- Closes the round barrel that houses a small gear motor, and keeps the motor from sliding back out.
- Datum: the barrel's open end, depth measured inward, centred on the motor's axis.
- Barrel bore: 19.2 across down to depth 3.6.
- There, two bosses 4.4 across with 1.6 mm pilots stand 7.4 above and below the axis. They take 2 mm tapping screws with heads 3.8 across and 1.7 high.
- The motor's back is also at depth 3.6. It is 10 high and 12 wide. Two terminals project 1.6 from it, 4.5 to each side of the axis at mid-height, and a 4.6 mm bearing projects 1.2. Wires leave from the terminals.
- The edge of another wall, 1.6 thick, stands 0.3 beyond the barrel's end. It crosses only the upper rim, at least 8.7 from the motor's axis and 3.6 from the upper screw's.
- Load: a 10 g motor in a 150 g shock, 15 N.
- Yearly need: 200,000.

One piece can close the barrel and hold the motor if its screw seats do both jobs. The cap is an ABS disc 19 across and 1.5 thick, with two pads that reach down to depth 3.6. Each pad is cut from a 7 mm round centred on its screw. It lands on its boss and also overlaps the motor's back by about 1 mm, above and below.

The terminals lie to the sides, so the pads miss them, and the 2.1 mm of space behind the disc leaves room for the terminals and their wires.

The wall 0.3 mm away keeps the disc from standing proud, but raised screw heads would miss its edge by 3.6 - 1.9 = 1.7 mm. The seats are sunk 2.1 mm for another reason: solid pads would be 3.6 mm thick, and would shrink and leave sink marks. Sunk, they have 1.5 mm of plastic under each head, as thick as the disc, and break out through the disc's rim. The disc parts on its outer face, so a plain two-part injection mould without slides makes it.

CAD program (CadQuery, mm):

```python
"""Motor cap. Closes the barrel; its two screw seats keep the motor from sliding out. z = 0 is the barrel's open end; z runs inward, and y is up."""

from math import radians, tan
import cadquery as cq

DRAFT = 1
CLEAR_D = 2.3
SUNK_D = 4.4
TOWER_D = 7
BARREL_END = 4.4
CAP_R = 9.5
CAP_T = 1.5
CAP_SCREW_Z = 7.4
MOTOR_BACK = 8
SIDES = (1, -1)


def lean(length, angle=DRAFT):
    """What a draft takes off over a length."""
    return length * tan(radians(angle))


def cap_seats():
    """The sunken seats of the cap's screws, which break through its rim."""
    depth = MOTOR_BACK - BARREL_END - CAP_T
    seats = (
        cq.Workplane("XY")
        .pushPoints(screws)
        .circle((SUNK_D - 0.2) / 2 + lean(depth))
        .extrude(depth, taper=DRAFT)
    )
    slots = (
        cq.Workplane("XY")
        .pushPoints([(0, s * CAP_SCREW_Z * 1.25) for s in SIDES])
        .rect(3.2, CAP_SCREW_Z / 2)
        .extrude(depth)
    )
    return seats.union(slots)


deep = MOTOR_BACK - BARREL_END
screws = [(0, s * CAP_SCREW_Z) for s in SIDES]

towers = cq.Workplane("XY").pushPoints(screws).circle(TOWER_D / 2).extrude(deep, taper=DRAFT)
envelope = cq.Workplane("XY").circle(CAP_R - 0.01).extrude(deep, taper=DRAFT)
holes = cq.Workplane("XY").pushPoints(screws).circle(CLEAR_D / 2).extrude(deep)

result = (
    cq.Workplane("XY")
    .circle(CAP_R)
    .extrude(CAP_T)
    .union(towers)
    .intersect(envelope)
    .cut(cap_seats())
    .cut(holes)
)
```
